This is the rear wall of a timber grapple's frame, under a roof plate at 875 mm above the ground. Seen from the front, with x from the middle and z from the ground, it holds two pivot bosses 90 mm across at (±240, 615), each loaded with up to about 220 kN when the jaws grip. Jaw tubes 114.3 mm across stand at (±374, 603) with the jaws open, and their welds need room. A 49.8 mm ram pin passes at (-220, 750) and is locked by a flag, whose M12 screw lies 55 mm from the pin at 40 degrees above x. Another pin must be drawn out rearward at (160, 675), with its flag: 32 mm in radius, and a lobe of 16 mm radius centred 55 mm out at 25 degrees. Upright ribs, 10 mm thick, are welded to the wall's rear face, centred at x = 0 and ±122. A log rest is bolted on below z = 565. The maker needs 40 a year, for outdoor work.

The wall must hold two loaded pivots, stay clear of the jaws, and still let a pin out. It is one 20 mm plate of S355, laser cut, 736 mm wide and 322 mm high.

- **Bosses:** they pass through 90.4 mm holes and are welded in. The plate runs round each at 62 mm radius, which leaves about 17 mm of metal. Over the hole's 90 mm, 220 kN gives 220,000 / (90 × 20) = 122 MPa of bearing pressure.
- **Jaw tubes:** the lower edge of each ear is cut back to 68 mm round the open tube's axis. That leaves 11 mm for the tube's welds.
- **Ram pin:** its 50 mm hole is reamed in line with the lugs that carry the ram, after welding. The flag's screw is threaded straight into the plate.
- **Second pin:** a drop-shaped window follows its flag with 4 mm all round. The pin comes out without taking the frame apart, and less metal is lost than with a round hole. The rib at x = 122 reaches 3 mm over the window's left edge, though, and there the flag passes with only 1 mm. That rib's right face must therefore stand no further right than x = 127 once it is welded, and must have no weld from z = 645 to 705: an 8 mm fillet would reach x = 135, 7 mm into the flag's way.

The part in CadQuery (millimetres):

```python
"""Rear plate, drawn lying flat: y is the height from the ground, and the front face is up, at z = 20."""

import math
import cadquery as cq


def polar(radius, angle, centre=(0, 0)):
    return (centre[0] + radius * math.cos(math.radians(angle)), centre[1] + radius * math.sin(math.radians(angle)))


PIVOT_X, PIVOT_Z = 240, 615
PLATE = 20
TUBE_AT = (134, -12)
WELD_PLAY = 0.4
LEVER_R = 100
ROD_PIN = polar(LEVER_R, 143)
PIN_HOLE = 50
FLAG_R = 32
FLAG_LOBE_R = 16
FLAG_REACH = 55
FLAG_ROOM = 4
ROD_FLAG_TURN = 25
BASE_FLAG_TURN = 40
FRAME_BOTTOM = 565
FRAME_TOP = 875
FRAME_SIDE = [(228, FRAME_TOP), (232, 825), (265, 740)]
FRAME_EAR = [(303, 697), (368, 679)]
FRAME_BOSS_R, TUBE_ROOM = 62, 68
BOSS_D = 90
BASE_PIN = (-220, 750)
ROD_END = (PIVOT_X + ROD_PIN[0], PIVOT_Z + ROD_PIN[1])


def flag_screw(pin, turn):
    return polar(FLAG_REACH, turn, pin)


def teardrop(radius, lobe):
    slot = cq.Workplane("XY").center(FLAG_REACH / 2, 0).slot2D(FLAG_REACH + 2 * lobe, 2 * lobe).extrude(PLATE)
    return (
        cq.Workplane("XY")
        .circle(radius)
        .extrude(PLATE)
        .union(slot)
        .edges("|Z")
        .filter(lambda e: abs(math.hypot(e.Center().x, e.Center().y) - radius) < 0.01 and e.Center().x > 0)
        .fillet(12)
    )


def frame_plate():
    tube, pivot = (PIVOT_X + TUBE_AT[0], PIVOT_Z + TUBE_AT[1]), (PIVOT_X, PIVOT_Z)
    chin = 180 + math.degrees(math.asin((PIVOT_Z - FRAME_BOTTOM) / FRAME_BOSS_R))
    return (
        cq.Workplane("XY")
        .moveTo(0, FRAME_TOP)
        .lineTo(*FRAME_SIDE[0])
        .lineTo(*FRAME_SIDE[1])
        .lineTo(*FRAME_SIDE[2])
        .threePointArc(*FRAME_EAR)
        .lineTo(*polar(TUBE_ROOM, 95, tube))
        .threePointArc(polar(TUBE_ROOM, 125, tube), polar(TUBE_ROOM, 155, tube))  # clear of the cross tube and its weld
        .lineTo(*polar(FRAME_BOSS_R, -25, pivot))
        .threePointArc(polar(FRAME_BOSS_R, (chin - 385) / 2, pivot), polar(FRAME_BOSS_R, chin - 360, pivot))
        .lineTo(0, FRAME_BOTTOM)
        .close()
        .extrude(PLATE)
        .mirror("YZ", union=True)
        .pushPoints([pivot, (-PIVOT_X, PIVOT_Z)])
        .circle((BOSS_D + WELD_PLAY) / 2)
        .cutBlind(PLATE)
    )


rod_opening = (
    teardrop(FLAG_R + FLAG_ROOM, FLAG_LOBE_R + FLAG_ROOM)
    .rotate((0, 0, 0), (0, 0, 1), ROD_FLAG_TURN)
    .translate((ROD_END[0], ROD_END[1], 0))
)

result = (
    frame_plate()
    .pushPoints([BASE_PIN])
    .circle(PIN_HOLE / 2)
    .cutBlind(PLATE)
    .pushPoints([flag_screw(BASE_PIN, BASE_FLAG_TURN)])
    .circle(12 / 2)
    .cutBlind(PLATE)
    .cut(rod_opening)  # the rod's pin is drawn through here
)
```
